This bracket ties a small air cylinder to the bed of a slide and also holds the slide's distance sensor. Two per platform, 120 a year.

Datum: floor of the bed's cross slot, mid-width; x across the bed, y along it toward the pedestal, z up. The bed is 20 wide. The slot is 6.1 wide along the slide, between a tall pedestal and a shoulder 2 high. Two M3 screws come up through the floor at x = ±5.5, reaching 5.2 above it.

The cylinder lies along the slide at x = 20, z = 8.5. Its 15 mm shoulder bears on the bracket's face toward the pedestal; its M12 nose is 12 long and takes a nut 6 thick. It pushes the bracket away from the pedestal with 39 N, and toward it with 46 N.

The sensor, 10 wide, goes on the other face at x = 0. Its M3 screw sits at z = 7.4, and it must not twist. The deck is 20 above the slot floor.

The cylinder's nose fixes the thickness: 12 mm less a 6 mm nut leaves 6 mm. That fills the bed's slot with 0.1 mm of play, so the slot's flanks stop the bracket from sliding either way. They don't stop it from tipping: the push away from the pedestal acts 8.5 mm up, over a shoulder only 2 mm high. The two M3 screws hold that, 3 mm from the foot's edge: 39 x 8.5 / 3 = 111 N, or 55 N each, against some 1000 N in a tightened M3.

It is a plain bar, 40 x 17 x 6, milled from aluminium. It spans the bed and runs on to x = 30, which leaves 3.9 mm beyond the 12.2 mm nose hole. A height of 17 mm puts the cylinder's axis in the middle, with 2.4 mm of metal above and below the hole, and stays 3 mm under the deck.

The cylinder hangs 10 mm outside the bed's edge. At 46 N that bends the bar by 460 N·mm, or 460/102 = 4.5 MPa, so strength is no issue.

The sensor lies in a groove 10.1 wide and 0.5 deep, which stops it twisting on its single M3 screw. The foot's threads are 6.5 mm deep.

CAD program (FreeCAD, mm):

```python
"""Cylinder bracket."""

import FreeCAD as App
import Part
from FreeCAD import Vector

PITCH = {2: 0.4, 2.5: 0.45, 3: 0.5, 4: 0.7, 5: 0.8}  # ISO coarse
RUN_OUT = 3  # pitches that a blind hole is drilled past its thread
BED_W = 20
BED_T = 7
BED_Z = 14.5
RAIL_Z = BED_Z + BED_T
BLOCK_TOP = 10
SADDLE_Z = RAIL_Z + BLOCK_TOP
CYL_X, CYL_Z = 20, 29  # cylinder's axis: x from the bed's middle, z from the platform's underside, as BED_Z
MOUNT_T, MOUNT_END, MOUNT_SEAT, MOUNT_HOLE, MOUNT_TAP = 6, 30, 1, 12.2, 6.5  # cylinder bracket
MOUNT_H = 2 * (CYL_Z - RAIL_Z + MOUNT_SEAT)
MOUNT_SCREWS = [-5.5, 5.5]
SENSOR_W = 10
SENSOR_SCREW = 7.8
SENSOR_SEAT = 0.5
SENSOR_PLAY = 0.1
TARGET_Z = 4.2
SENSOR_Z = SADDLE_Z + TARGET_Z
Y = Vector(0, 1, 0)
Z = Vector(0, 0, 1)


def drill(shape, spots, d, depth, way):
    for p in spots:
        shape = shape.cut(Part.makeCylinder(d / 2, depth, Vector(*p), way))
    return shape


def tap(shape, spots, d, depth, way):
    pitch = PITCH[d]
    shape = drill(shape, spots, d, depth, way)
    return drill(shape, spots, d - pitch, depth + RUN_OUT * pitch, way)


SENSOR_HOLE = (0, SENSOR_Z - SENSOR_SCREW - RAIL_Z + MOUNT_SEAT)

bracket = Part.makeBox(MOUNT_END + BED_W / 2, MOUNT_T, MOUNT_H, Vector(-BED_W / 2, -MOUNT_T / 2, 0))
bracket = drill(bracket, [(CYL_X, -MOUNT_T / 2, MOUNT_H / 2)], MOUNT_HOLE, MOUNT_T, Y)
bracket = tap(bracket, [(x, 0, 0) for x in MOUNT_SCREWS], 3, MOUNT_TAP, Z)
sensor_w = SENSOR_W + SENSOR_PLAY
bracket = bracket.cut(
    Part.makeBox(sensor_w, 2 * SENSOR_SEAT, MOUNT_H, Vector(-sensor_w / 2, -MOUNT_T / 2 - SENSOR_SEAT, 0))
)
bracket = drill(bracket, [(SENSOR_HOLE[0], -MOUNT_T / 2, SENSOR_HOLE[1])], 3, MOUNT_T, Y)

result = bracket
Part.show(result)
```
